- Purpose: earths a metal-shelled RJ45 plug and a steel panel to the zinc body of a jack.
- Datum: cable axis for x and y; z runs back from the jack's face.
- Body: nose x ±8, y ±7.25. A recess 0.2 deep covers its -x side and, as far as x 2.17, both flanks at z 5.25 to 9.42, and runs forward to the face at x -0.85 to 2.17, where the face itself is cut back by 0.5 from each flank to the socket. In the middle of the -x side a slot 3.2 wide and as deep carries the recess on to z 10.2. Staking posts Ø0.95 stand at x -0.4, z 6.9 in conical hollows 0.25 deeper; their heads must end flush.
- Plug shell: 11.7 wide, in a socket about 12 wide with side grooves to y ±6.45, 5.6 deep.
- Panel: back face at z 9.8 to 10, edge at x -11.2. The way there is a fork 3.5 wide in a plastic latch, closed behind z 13.3; a horn of the body lies above z 11.5.
- Duty: 750 plug matings.
- Quantity: 500,000 a year.

Both contacts must spring, and the recess allows only 0.2 mm, so this is 0.2 mm nickel silver strip from a progressive die. It needs no plating.

The strip is a U round the -x side, with an L on each flank that leads to the front edge. There a 2.7 wide tab turns into the socket and leans in by 6°. The tabs' crests stand 11.3 apart, so an 11.7 plug shell bends each by about 0.2. Their tips lean back out.

A finger 3 wide passes through the 3.5 fork, rises to about z 11.3 under the horn and comes down beyond the panel's edge. Its crest is at z 9.63, so a panel back at 9.8 to 10 bends it by 0.17 to 0.37.

Each flank has a conical dimple with a Ø1.1 hole, which lets the staked head end flush. Bends have an inner radius of 0.25, more than one thickness.

The part in CadQuery (millimetres):

```python
"""Shield spring."""

from math import cos, radians, sin
import cadquery as cq

SIDES = (1, -1)
NOSE_X = 8
NOSE_Y = 7.25
SHIELD_T = 0.2
SHIELD_BEND_R = 0.25
BAND_Z, TAB_X, BAND_R = (5.5, 9.35), (-0.6, 2.1), 1.9
POST_X = -0.4
POST_Z = 6.9
POST_HOLE = 1.1
DIMPLE_D = 1.5
DIMPLE_DEEP = 0.25
TAB_Y, TAB_LEAN, TAB_LONG, TIP_LEAN, TIP_LONG = 6.2, 6, 4.5, 12, 0.8  # tabs that press on the plug's shell
FINGER_Y = 1.5  # a finger reaches through the latch and presses on the panel's back to earth the jack
FINGER = [(SHIELD_T / 2 - NOSE_X, BAND_Z[1]), (SHIELD_T / 2 - NOSE_X, 9.9), (-9.3, 11.3), (-11.9, 9.65), (-12.5, 10.1)]


def outline(points):
    """A sketch through (u, v) corners; a third number rounds that corner."""
    face = cq.Sketch().polygon([p[:2] for p in [*points, points[0]]])
    for u, v, radius in (p for p in points if len(p) > 2):
        face = face.reset().vertices(cq.selectors.NearestToPointSelector((u, v, 0))).fillet(radius)
    return face.reset()


def ribbon(corners, thickness, radius):
    """The edge view of a bent strip, from the corners of its middle line."""
    points = [cq.Vector(*corner) for corner in corners]
    runs = [(b - a).normalized() for a, b in zip(points, points[1:])]
    left, right = [], []
    for point, before, after in zip(points, [runs[0], *runs], [*runs, runs[-1]]):
        miter = cq.Vector(-before.y - after.y, before.x + after.x) * (thickness / 2 / (1 + before.dot(after)))
        turn = before.cross(after).z
        for edge, corner, inside in ((left, point + miter, turn > 0), (right, point - miter, turn < 0)):
            bend = (radius if inside else radius + thickness,) if abs(turn) > 1e-6 else ()
            edge.append((corner.x, corner.y, *bend))
    return outline(left + right[::-1])


def flipped(points, side=-1):
    return [(side * x, *rest) for x, *rest in points]


def band():
    """The shield spring's L on each flank."""
    (x0, x1), (z0, z1) = TAB_X, BAND_Z
    return [(-NOSE_X - 1, z0), (x0, z0, BAND_R), (x0, -1), (x1, -1), (x1, z1, BAND_R), (-NOSE_X - 1, z1)]


def dimple(side, depth):
    """A cone at the staking post, its wide end that far under the flank."""
    return cq.Solid.makeCone(
        DIMPLE_D / 2,
        DIMPLE_D / 2 + DIMPLE_DEEP,
        DIMPLE_DEEP,
        cq.Vector(POST_X, side * (NOSE_Y - depth - DIMPLE_DEEP), POST_Z),
        cq.Vector(0, side, 0),
    )


def shield_corners():
    """Middle line of a tab in y and z, from the flank round the front edge into the socket."""
    crest = (TAB_Y - TAB_LONG * sin(radians(TAB_LEAN)), SHIELD_T / 2 + TAB_LONG * cos(radians(TAB_LEAN)))
    tip = (crest[0] + TIP_LONG * sin(radians(TIP_LEAN)), crest[1] + TIP_LONG * cos(radians(TIP_LEAN)))
    return [(NOSE_Y - SHIELD_T / 2, 2), (NOSE_Y - SHIELD_T / 2, SHIELD_T / 2), (TAB_Y, SHIELD_T / 2), crest, tip]


x, y = SHIELD_T / 2 - NOSE_X, NOSE_Y - SHIELD_T / 2
spring = (
    cq.Workplane("XY", origin=(0, 0, 1))
    .placeSketch(ribbon([(NOSE_X, y), (x, y), (x, -y), (NOSE_X, -y)], SHIELD_T, SHIELD_BEND_R))
    .extrude(BAND_Z[1])
)
spring = spring.intersect(cq.Workplane("XZ").placeSketch(outline(band())).extrude(NOSE_Y, both=True))
spring = spring.union(
    cq.Workplane("XZ").placeSketch(ribbon(FINGER, SHIELD_T, SHIELD_BEND_R)).extrude(FINGER_Y, both=True)
)
for s in SIDES:
    tab = (
        cq.Workplane("YZ", origin=(TAB_X[0], 0, 0))
        .placeSketch(ribbon(flipped(shield_corners(), s), SHIELD_T, SHIELD_BEND_R))
        .extrude(TAB_X[1] - TAB_X[0])
    )
    spring = spring.union(tab).union(dimple(s, SHIELD_T)).cut(dimple(s, 0))

post_holes = cq.Workplane("XZ", origin=(POST_X, 0, POST_Z)).circle(POST_HOLE / 2).extrude(NOSE_Y + 1, both=True)
result = spring.cut(post_holes)
```
